- Keeps rain, soil and dropped tools off a starter battery on an open shelf, and carries the engine's air inlet cap.
- Datum: the hood's outer wall, the shelf's top, and the battery's front end, with lengths running rearward.
- The battery is 278 mm long, lies 20 to 195 mm out from the wall and is 190 mm high; its posts reach 204 mm.
- The wall has M6 holes at −39 and +241 mm, 277 mm up. An opening below them ends 257 mm up.
- A 20 mm square post, 249 mm high, stands at −24 mm, 188 mm out.
- The inlet cap needs an M8 bolt at −24 mm, 105 mm out. It weighs 0.4 kg.
- Yearly need: 300.

A flat sheet would flex at its outer edge and let water run in, so the roof is one blank folded twice. The inner fold turns 42 mm up against the hood wall, where it takes both M6 bolts and covers the top of the opening. The outer fold turns 30 mm down, stiffens the free edge and drips water clear of the battery.

The flat part lies 249 mm above the shelf, so it rests on the post and leaves about 45 mm over the terminals. It reaches 204 mm out from the wall, past the battery's side.

Its length is 369 mm: 10 mm beyond the battery at the rear, but 81 mm at the front, because the inlet cap's bolt lies ahead of the battery. With wall and post sharing the load, 1.9 mm DC01 is enough for the cap. Laser cutting makes the holes with the outline, and the sheet is painted.

The model, in build123d:

```python
"""Battery roof, in the machine's coordinates: x runs to the rear, y out from the hood's wall, z up.
The brief's datum lies at x = -531 (battery's front end), y = 280 (wall) and z = 391 (shelf's top)."""

import math
from functools import cache
from build123d import *

SKIN = 1.9
CLEAR = {6: 6.6, 8: 9, 10: 11, 12: 13.5, 16: 17.5}
SHELF_OUT = 490
HOOD_Y = 280
ROOF_X, ROOF_Z, ROOF_BOLT_X, ROOF_BOLT_Z = (-612, -243), 640, (-570, -290), 668
CLEANER = (-165, 385, 545)
INTAKE_X = -555
UP = (0, 0, 1)
RIGHT = (0, 1, 0)


def rounded(points, closed):
    """Lines and arcs through corners (x, y) or (x, y, radius)."""
    corners, stops = [Vector(p[0], p[1]) for p in points], []
    for k, p in enumerate(corners):
        if len(points[k]) < 3:
            stops.append([p])
            continue
        back, on = (corners[k - 1] - p).normalized(), (corners[(k + 1) % len(corners)] - p).normalized()
        half, r = math.radians(back.get_angle(on)) / 2, points[k][2]
        stops.append([p + back * (r / math.tan(half)), p + (back + on).normalized() * (r / math.sin(half) - r), p + on * (r / math.tan(half))])
    edges = []
    for k, stop in enumerate(stops):
        if len(stop) == 3:
            edges.append(Edge.make_three_point_arc(*stop))
        following = stops[(k + 1) % len(stops)][0]
        if (closed or k < len(stops) - 1) and (following - stop[-1]).length > 1e-6:
            edges.append(Edge.make_line(stop[-1], following))
    return edges


def facing_up(edges):
    face = Face(Wire(edges))
    return face if face.normal_at().Z > 0 else -face


def outline(points):
    return facing_up(rounded(points, True))


def band(points, t):
    """The section of a bent strip: one face runs through the corners, and the metal lies t to the left of it."""
    corners = [Vector(p[0], p[1]) for p in points]
    ways = [(b - a).normalized() for a, b in zip(corners, corners[1:])]
    other = []
    for point, corner, a, b in zip(points, corners, [ways[0], *ways], [*ways, ways[-1]]):
        mitre = Vector(-a.Y - b.Y, a.X + b.X) / (1 + a.dot(b))
        moved = corner + mitre * t
        other.append((moved.X, moved.Y, point[2] - math.copysign(1, a.cross(b).Z) * t) if len(point) > 2 else (moved.X, moved.Y))
    return outline([*points, *other[::-1]])


def boss(d, length, spots, along=UP, mode=Mode.ADD):
    add([Solid.make_cylinder(d / 2, length, Plane(Vector(spot), z_dir=along)) for spot in spots], mode=mode)


def drill(d, depth, spots, along=UP):
    boss(d, depth, spots, along, Mode.SUBTRACT)


@cache
def make_battery_roof():
    with BuildPart() as roof:
        section = band([(HOOD_Y, ROOF_BOLT_Z + 14), (HOOD_Y, ROOF_Z, 2 * SKIN), (SHELF_OUT - 8, ROOF_Z, SKIN), (SHELF_OUT - 8, ROOF_Z - 30)], SKIN)
        extrude(Plane.YZ.offset(ROOF_X[0]) * section, ROOF_X[1] - ROOF_X[0])
        drill(CLEAR[6], SKIN, [(x, HOOD_Y, ROOF_BOLT_Z) for x in ROOF_BOLT_X], RIGHT)
        drill(CLEAR[8], SKIN, [(INTAKE_X, CLEANER[1], ROOF_Z)])
    return roof.part


result = make_battery_roof()
```
